Inside a collet chuck, a cutter's shank of 5 to 16 mm needs an adjustable stop that sets its length and takes up to 3 kN of push-back from the largest. Depths run from the chuck's front face: the stop enters through an 18.5 mm bore, works in an M18x1.5 thread from 32 to 72 mm, and has a 16.5 mm bore behind that to 80 mm, then a 12 mm passage to the rear; its front face must be settable from 26 to 54 mm, by hand tools from either end. Coolant at 70 bar comes from behind and must pass at 20 l/min, but a 3 mm shank must not fall through. Yearly need: 4,000.

A threaded plug does this in one piece. It is 21 mm long, so at the deepest setting its rear lies at 75 mm, inside the bore. At the foremost setting about 10 mm of thread still holds, and 3 kN shears it with only about 11 MPa.

The front has a hexagon for a 4 mm key. It measures 4.7 mm over the corners, so a 5 mm shank still lands on the face. The coolant hole is 2.5 mm: 4.9 mm² × 118 m/s × 0.7 = 24 l/min at 70 bar, and too small for a 3 mm shank. A solid shank on the face covers it.

The rear 3 mm is a plain tail of 15.6 mm. It leads the plug into its thread and holds the 2 mm screwdriver slot, 2.5 mm deep, so the saw never touches the thread.

It is turned from 42CrMo4 bar, drilled before broaching with 1 mm of chip room under the hexagon, then hardened and tempered to about 34 HRC.

The model, in OpenSCAD:

```openscad
// Backup screw. The front face lies at z = 0, the thread below it.

$fn = 96;

DRILL_POINT = 118;
LEAD_IN = 1.2;
BACKUP_D = 18;
BACKUP_L = 21;
COOLANT_D = 2.5;
// for an ISO 2936 key of 4
KEY_AF = 4.05;
KEY_L = 4.5;
KEY_DRILL_D = 4.1;
KEY_DRILL_L = 5.5;
// leads the screw in and keeps the slot out of its thread
TAIL_D = BACKUP_D - 2 * LEAD_IN;
TAIL_L = 3;
SCREW_THREAD_L = BACKUP_L - TAIL_L;
// screwdriver slot
DRIVER_W = 2;
DRIVER_L = 2.5;
eps = 0.01;

// Length of a drill's point.
function point(d) = d / 2 / tan(DRILL_POINT / 2);

module screw() {
    difference() {
        rotate_extrude()
            polygon([
                [KEY_DRILL_D / 2, 0],
                [KEY_DRILL_D / 2, -KEY_DRILL_L],
                [COOLANT_D / 2, -KEY_DRILL_L - point(KEY_DRILL_D - COOLANT_D)],
                [COOLANT_D / 2, -BACKUP_L],
                [TAIL_D / 2, -BACKUP_L],
                [TAIL_D / 2, -SCREW_THREAD_L],
                [BACKUP_D / 2, LEAD_IN - SCREW_THREAD_L],
                [BACKUP_D / 2, -LEAD_IN],
                [BACKUP_D / 2 - LEAD_IN, 0]
            ]);

        translate([0, 0, -KEY_L])
            cylinder(h = KEY_L + eps, d = KEY_AF / cos(30), $fn = 6);

        translate([0, 0, -BACKUP_L])
            cube([BACKUP_D, DRIVER_W, 2 * DRIVER_L], center = true);
    }
}

screw();
```
